A zoom camera of 2.4 kg rides on top of a monitor's water barrel and must keep pointing along it while the barrel tilts through 85° and the robot shakes.

Measure from the barrel's axis and its tilt axis. The barrel is stainless 304, 108 mm across, and free between a raised band that ends at 172 mm and the nozzle, which begins at 238 mm. The camera's foot is 40 mm wide and 60 mm long, centred at 203.5 mm, with its underside 62 mm above the barrel's axis. It has M5 threads in both flanks, 71 mm above that axis, at 185 and 222 mm. The camera has to come off without disturbing the barrel. Fire water runs over everything. One per robot, 60 robots a year.

The camera's threads are in its flanks, so it wants a cradle that grips from both sides. I bend a U from 3 mm stainless 304, the barrel's own material, and TIG-weld it to the crown. The weld needs no filler for mixed metals, and the barrel's wall stays undrilled. The flat base touches the round barrel only along the crown and stands 2.8 mm off it where the bends begin. So the seams go across the two ends, each 20 mm long and centred on the crown, where the gap stays under 1 mm. The rear end lies only 0.5 mm from the band, too near for a plain fillet, so that seam fills the groove against the band's flank, which rises 2 mm at 45°. Even a sideways jolt of 10 g, 235 N at 78 mm above the crown, puts only some 70 MPa into them at a throat of 2 mm.

Inside, the U is 40.5 mm wide, held to ±0.3 mm. At 40 mm, the same as the foot, it would have no play, and a U bent a little narrow wouldn't let the foot in. The screws draw the sides in. The U is 62 mm long, which fills the free stretch of 66 mm and backs the whole foot. The sides rise 26 mm. Their 5.5 mm holes sit 17 mm above the barrel and 37 mm apart, and four M5 screws clamp the foot, so the camera can't yaw.

The foot's underside stays 5 mm above the base, and water drains out through the open ends. With 2.4 kg to carry, 3 mm is ample for strength.

CAD program (CadQuery, mm):

```python
"""Camera bracket. The origin lies on the barrel's crown, 54 mm above its axis and 203.5 mm from the tilt axis; X points to the nozzle, Z away from the barrel."""

import cadquery as cq

CLEAR = {3: 3.4, 4: 4.5, 5: 5.5, 6: 6.6, 8: 9, 10: 11, 12: 13.5, 16: 17.5, 20: 22}
CAMERA_SCREWS = (185, 222)
CAMERA_SCREW_UP = 71
BARREL_R = 54
INSIDE = 40.5  # between the sides, held to 0.3 either way; the camera's foot is 40 wide, and its screws draw the sides in


def trough(width, height, radius):
    """A block standing on z = 0, its two long lower edges rounded."""
    return (
        cq.Workplane("XY")
        .box(62, width, height, centered=(True, True, False))
        .edges("|X and <Z")
        .fillet(radius)
    )


high, side = CAMERA_SCREW_UP - BARREL_R, INSIDE / 2 + 1.5  # side: to the middle of the sheet

part = trough(2 * side + 3, high + 9, 6).cut(trough(INSIDE, high + 6, 3).translate((0, 0, 3)))

screws = (
    cq.Workplane("XZ", origin=(0, 0, high))
    .pushPoints([(x - sum(CAMERA_SCREWS) / 2, 0) for x in CAMERA_SCREWS])
    .circle(CLEAR[5] / 2)
    .extrude(side + 2, both=True)
)

result = part.cut(screws)
```
